Design the cover for a floor cable trough, 1,040 mm long. Electricians must get it off with a screwdriver and press it back by hand, with no loose screws.

The trough is an aluminium channel, 120 mm wide outside and 114 mm inside, with 3 mm walls. Inside each wall runs a groove 0.6 mm deep, from 5 to 10 mm below the rim. The flank nearer the rim slopes at 45 degrees. The trough is anodised, but its grooves are bare. The walls spring inward by 0.3 mm each, so they will press on whatever sits between them.

The closed duct should be 120 mm deep; the trough accounts for 117 mm. The cover must also make electrical contact with the trough. It sees dust and the odd shoe. Twelve a year.

The same section is needed all along, so I extrude it in 6063 and only saw it to length. The plate is 3 mm thick and 120 mm wide, which brings the duct to its full depth.

Two legs, 10 mm long and 2.4 mm thick, reach into the trough. Each carries a barb that stands 0.5 mm beyond the trough's inner wall and sits in the groove, where the inward-sprung walls press on it. A gentle slope at the leg's tip spreads the walls when the lid is pressed on. The barb's back is cut at 45 degrees, like the groove, so it holds against knocks but slides out under a firm pull, provided that it is greased. Clean, dry aluminium rubs on aluminium with a coefficient above 1, and a 45 degree back then locks. A smear of contact grease on the barbs, renewed when it has been wiped off, brings that down to about 0.3.

For that pull, a 1.5 x 1.5 mm rebate along both edges leaves a seam for the screwdriver. The barbs stay bare of anodising, and the walls' pressure gives the earth contact there. Six grooves, 0.8 mm deep, run along the face.

The model, in OpenSCAD:

```openscad
// Front duct lid, lying along Z. X runs up from the outside of the trough's bottom: the trough's rim is at x = 117 and the lid's face at x = 120.

$fn = 96;

STRUT = 40;
HALF = STRUT / 2;
DUCT = 120;
DUCT_WALL = 3;
DUCT_RIB = 17;

function row(count, pitch, middle = 0) =
    [for (k = [0 : count - 1]) middle + (k - (count - 1) / 2) * pitch];

FRONT_DUCT_END = 900;

// a screwdriver in the seam peels the lid off, over the barbs' 45 degree backs
DUCT_BARB = 0.5;
LID_LEG = 10;
PRY_GAP = 1.5;
DUCT_RIBS = row(6, DUCT_RIB);

module lid_section() {
    inner = DUCT / 2 - DUCT_WALL;
    mouth = DUCT - DUCT_WALL;
    back = mouth - LID_LEG / 2;
    tip = mouth - LID_LEG;
    seam = [
        [DUCT, DUCT / 2],
        [mouth + PRY_GAP, DUCT / 2],
        [mouth + PRY_GAP, DUCT / 2 - PRY_GAP],
        [mouth, DUCT / 2 - PRY_GAP]
    ];
    side = concat(seam, [
        [mouth, inner - 0.1],
        [back + 0.1, inner - 0.1],
        [back - DUCT_BARB, inner + DUCT_BARB],
        [back - 2, inner + DUCT_BARB],
        [tip, inner - 0.5],
        [tip, inner - 2.5],
        [mouth, inner - 2.5]
    ]);
    difference() {
        polygon(concat(side, [for (i = [len(side) - 1 : -1 : 0]) [side[i][0], -side[i][1]]]));
        for (y = DUCT_RIBS)
            translate([DUCT, y])
                square([1.6, 3], center = true);
    }
}

length = FRONT_DUCT_END + HALF + DUCT;

linear_extrude(height = length)
    lid_section();
```
